A plastic hub, moulded round this insert, carries a centrifuge rotor on a motor shaft of 3.17 mm with a flat 1.2 mm from its axis. With the hub's underside as datum, the shaft must end 7.5 mm up and so set the rotor's height, an M3 set screw 3 mm long bears on the flat 2.6 mm up, and the hub leaves room 10 mm across and 12 mm high. The joint passes 36 N mm when the motor brakes from 7000 rpm and takes a 15 N pull each time the rotor comes off; 20,000 a year.

The set screw needs a metal thread and the shaft a close bore, because any play becomes imbalance at 7000 rpm. C360 brass turns, reams and taps easily, so the core is made from bar in one chucking and then cross-drilled and tapped.

It is 8 mm across and 10 mm long. The bore is 3.18 mm, 0.01 mm over the shaft, and ends blind at 7.5 mm. The shaft's end bottoms there, so the rotor's height needs no gauge at assembly.

The tapped hole enters from one side only. The wall there is 2.4 mm thick, which gives the screw nearly five threads at 0.5 mm pitch.

A groove 1.5 mm wide and 7 mm across at its bottom fills with plastic and takes the 15 N pull. The knurled outside carries the torque.

CAD program (build123d, mm):

```python
"""Hub core."""

from build123d import *

SHAFT_TOP = 85.5
HUB_Z = 78
HUB_H = 10
CORE_D, CORE_L, CORE_BORE, CORE_GROOVE, GROOVE_Z, SET_SCREW_Z = 8, HUB_H, 3.18, (7, 1.5), 6.5, 2.6
BORE_L = SHAFT_TOP - HUB_Z  # the shaft's end bottoms in the core, and sets the rotor's height
UP = (Align.CENTER, Align.CENTER, Align.MIN)


def tube_shape(outside, inside, length):
    with BuildPart() as part:
        Cylinder(outside / 2, length, align=UP)
        Cylinder(inside / 2, length, align=UP, mode=Mode.SUBTRACT)
    return part.part


with BuildPart() as core:
    Cylinder(CORE_D / 2, CORE_L, align=UP)
    Cylinder(CORE_BORE / 2, BORE_L, align=UP, mode=Mode.SUBTRACT)
    with Locations((0, 0, GROOVE_Z)):
        add(tube_shape(CORE_D + 1, *CORE_GROOVE), mode=Mode.SUBTRACT)
    with BuildSketch(Plane.XZ), Locations((0, SET_SCREW_Z)):
        Circle(1.5)
    extrude(amount=CORE_D, mode=Mode.SUBTRACT)

result = core.part
```
